Foam can't be screwed to steel, so the seat of a standing trainer needs a stiff core between its pad and its steel plate. The pad is 288 × 280 mm and 36 mm thick, and is bonded on; a pocket in its back takes the core's full thickness. The plate is 220 × 150 × 4 mm, its long side along the pad's. From their common centre, it has holes for four 4 × 14 mm screws at 90 mm lengthwise and 55 mm sideways. Two belt screws (M5) stand 2 mm out of the plate at 74 mm lengthwise and 30 mm to each side. A 100 kg user may sit on one edge. The seat is wiped with disinfectant; 200 a year are needed.

The core has to hold the screws, take glue and spread a person's weight past a narrow plate. Plywood does all three, and a router cuts it without tooling.

At 260 × 250 mm it stays 14 to 15 mm inside the pad's outline, so that foam covers its edges on every side. It reaches 50 mm past the plate sideways. The user's full 981 N on that edge gives 49 N m across 260 × 12 mm, or about 8 MPa, which birch plywood bears easily. The 12 mm also exceed the 10 mm that the screws enter, so no point comes through into the foam.

Four 2.8 mm pilot holes place the screws and keep the wood from splitting. Two 6.6 mm holes give the belt screws' tips room, and the board lies flat on the plate. The corners are rounded to 20 mm.

The board's back lies open beyond the plate, 50 mm wide at the sides and 20 mm at the ends, where bare wood would soak up disinfectant and swell. So the back, the edges and the belt screws' holes get two coats of two-part polyurethane varnish, which harden before the seat is assembled; the front stays bare for the glue.

The part in CadQuery (millimetres):

```python
"""Seat board."""

import cadquery as cq

SIDES = (-1, 1)
CLEAR = {3: 3.4, 4: 4.5, 5: 5.5, 6: 6.6, 8: 9, 10: 11}
PILOT = 2.8
SEAT_Z = 896
SEAT_BOARD = (260, 250, 12, 20)
SEAT_SCREWS = (180, 110)
SEAT_BELT_Z = 970
SEAT_BELT_SCREW = 30

BELT_HOLES = [(SEAT_BELT_Z - SEAT_Z, s * SEAT_BELT_SCREW) for s in SIDES]

# z = 0 is the back. It, the edges and the belt screws' holes are varnished before assembly; the front stays bare for the glue
result = (
    cq.Workplane("XY")
    .box(*SEAT_BOARD[:3], centered=(True, True, False))
    .edges("|Z")
    .fillet(SEAT_BOARD[3])
    .faces(">Z")
    .workplane(origin=(0, 0, 0))
    .rarray(*SEAT_SCREWS, 2, 2)
    .hole(PILOT)
    .faces(">Z")
    .workplane(origin=(0, 0, 0))
    .pushPoints(BELT_HOLES)  # room for the tips of the belt's screws
    .hole(CLEAR[6])
)
```
